Please design the piece that hangs the rear drive under a model car's deck. It holds the gearmotor and both wheel bearings in line. Origin: middle of the rear axle; x rearward, y right, z up.

Deck: underside at z 13.5, 3.4 mm holes at x ±9, y ±22.

Gearbox: x -26.3 to 11.3, y ±9.4, z ±11.25, with the motor further forward. Two 3.2 mm holes run through it along y at x -20.5, z ±8.75. A peg, 4 mm across and 2 long, stands on its right face at x -11, z 0.

Bearings: 608 (8 x 22 x 7), outer faces at y ±41. They must stay put when a wheel is pulled off. Axles between gearbox and bearings are 12 mm across.

Tyres: inner faces at y ±44.

Each bearing pushes up with 30 N in a hard landing; the motor stalls at 0.08 N m. Yearly need: 300.

Keeping three things on one axis is the task, so I make one piece of it instead of three brackets. It is printed in PETG on the face that meets the deck. Landings push the bearings up toward the deck, which presses the layers together.

Two hangers hold the bearings in seats bored to 21.92 mm, each with a 2 mm lip behind. The bores have 45 degree roofs, so they print without support. Outboard, the collar of a tapping screw overlaps the outer ring by 1 mm and keeps the bearing in when a wheel is pulled.

The gearbox is screwed to a cheek on its right, 6.2 mm thick, with two heat-set inserts and a blind hole for the peg. On the left the pocket leaves 3.1 mm, because the gearbox must move sideways to bring its peg home. Over the gearbox only a 2 mm bridge remains; elsewhere the top is 6.5 mm thick and takes four inserts for the deck screws.

The part in FreeCAD (millimetres):

```python
"""Motor carrier. Two bearing hangers and the gearmotor's cheek; origin in the middle of the rear axle."""

import math
import FreeCAD as App
import Part
from FreeCAD import Vector

SIDES = (-1, 1)
M3_HOLE = 3.4
INSERT_D, INSERT_L = 4, 4  # M3 heat-set insert
INSERT_ROOM = 7.5  # depth for the screw's tip
LEAD_IN = 0.4
PRESS = 0.08  # interference of press fits in plastic
WHEELBASE = 156
TYRE_D = 65
AXLE_Z = TYRE_D / 2
PLATE_T, DECK = 3, 49
BELLY = DECK - PLATE_T
GEARBOX_T = 18.8
GEARBOX_HOLE_X = -20.5
GEARBOX_HOLE_PITCH = 17.5
PEG_X = -11
REAR_BEARING = (8, 12.5, 22, 7)  # 608
HANGER_W, HANGER_Y, HANGER_LIP = 29, 41, 2
CARRIER_T, BRIDGE_T, CHEEK_T = 6.5, 2, 6.2
CARRIER_PITCH = (18, 44)
KEEPER_AT = (10.2, 9.2)
KEEPER_L = 6.5
KEEPER_PILOT = 2.3
CARRIER_SCREWS = [(WHEELBASE + i * CARRIER_PITCH[0] / 2, s * CARRIER_PITCH[1] / 2) for i in (-1, 1) for s in SIDES]


def insert_pocket(d=INSERT_D, length=INSERT_L, tip=M3_HOLE, room=INSERT_ROOM):
    """The seat of a heat-set insert below z = 0, with its lead-in and room for the screw's tip."""
    pocket = Part.makeCylinder(d / 2, length, Vector(0, 0, -length))
    pocket = pocket.fuse(Part.makeCylinder(tip / 2, room, Vector(0, 0, -room)))
    pocket = pocket.fuse(Part.makeCone(d / 2, d / 2 + 0.3, 0.3, Vector(0, 0, -0.3)))
    return pocket.removeSplitter()


top, seat, box_side = BELLY - AXLE_Z, (REAR_BEARING[2] - PRESS) / 2, GEARBOX_T / 2
hanger_t = REAR_BEARING[3] + HANGER_LIP
half_w = HANGER_W / 2

carrier = Part.makeBox(HANGER_W, 2 * HANGER_Y, CARRIER_T, Vector(-half_w, -HANGER_Y, top - CARRIER_T))
room_w = GEARBOX_T + 3.2
carrier = carrier.cut(Part.makeBox(
    HANGER_W, room_w, CARRIER_T,
    Vector(-half_w, -1.5 - room_w / 2, top - BRIDGE_T - CARRIER_T)))  # room for the gearbox

bodies = []
for s in SIDES:
    y = s * HANGER_Y
    arc = Part.Arc(Vector(half_w, y, 0), Vector(0, y, -half_w), Vector(-half_w, y, 0)).toShape()
    sides = Part.makePolygon([
        Vector(-half_w, y, 0), Vector(-half_w, y, top), Vector(half_w, y, top), Vector(half_w, y, 0)])
    bodies.append(Part.Face(Part.Wire([arc] + sides.Edges)).extrude(Vector(0, -s * hanger_t, 0)))

cheek = Part.makeBox(
    PEG_X - GEARBOX_HOLE_X + 8.5, CHEEK_T, 2 * top, Vector(GEARBOX_HOLE_X - 4.5, box_side, -top))
corners = [e for e in cheek.Edges
           if abs(e.CenterOfMass.z + top) < 1e-6 and abs(e.Length - CHEEK_T) < 1e-6]
bodies.append(cheek.makeFillet(3, corners))
carrier = carrier.multiFuse(bodies).removeSplitter()

for s in SIDES:
    # half section of the bearing's seat, lip and lead-in: radius, distance from the middle
    section = [
        (0, HANGER_Y - hanger_t),
        (seat - 2, HANGER_Y - hanger_t),
        (seat - 2, HANGER_Y - REAR_BEARING[3]),
        (seat, HANGER_Y - REAR_BEARING[3]),
        (seat, HANGER_Y - LEAD_IN),
        (seat + LEAD_IN, HANGER_Y),
        (0, HANGER_Y),
    ]
    points = [Vector(0, s * y, -r) for r, y in section]
    bore = Part.Face(Part.makePolygon(points + points[:1])).revolve(Vector(0, 0, 0), Vector(0, 1, 0), 360)
    carrier = carrier.cut(bore)

for s in SIDES:  # both bores get a 45 degree roof for the printer
    for radius, depth in ((seat, REAR_BEARING[3]), (seat - 2, hanger_t)):
        y = s * HANGER_Y
        w = radius / math.sqrt(2)
        h = radius * (1 - 1 / math.sqrt(2)) + 0.5
        points = [Vector(-w, y, -w), Vector(w, y, -w), Vector(w - h, y, -w - h), Vector(h - w, y, -w - h)]
        roof = Part.Face(Part.makePolygon(points + points[:1])).extrude(Vector(0, -s * depth, 0))
        carrier = carrier.cut(roof)

for s in SIDES:
    carrier = carrier.cut(Part.makeCylinder(
        KEEPER_PILOT / 2, KEEPER_L + 1, Vector(KEEPER_AT[0], s * HANGER_Y, KEEPER_AT[1]), Vector(0, -s, 0)))
carrier = carrier.cut(Part.makeCylinder(2.2, 2.6, Vector(PEG_X, box_side, 0), Vector(0, 1, 0)))

pocket = insert_pocket()
for s in SIDES:
    place = App.Placement(
        Vector(GEARBOX_HOLE_X, box_side + CHEEK_T, s * GEARBOX_HOLE_PITCH / 2),
        App.Rotation(Vector(1, 0, 0), -90))
    carrier = carrier.cut(pocket.transformed(place.toMatrix()))
for x, y in CARRIER_SCREWS:
    carrier = carrier.cut(pocket.translated(Vector(x - WHEELBASE, y, top)))

result = carrier.removeSplitter()
Part.show(result)
```
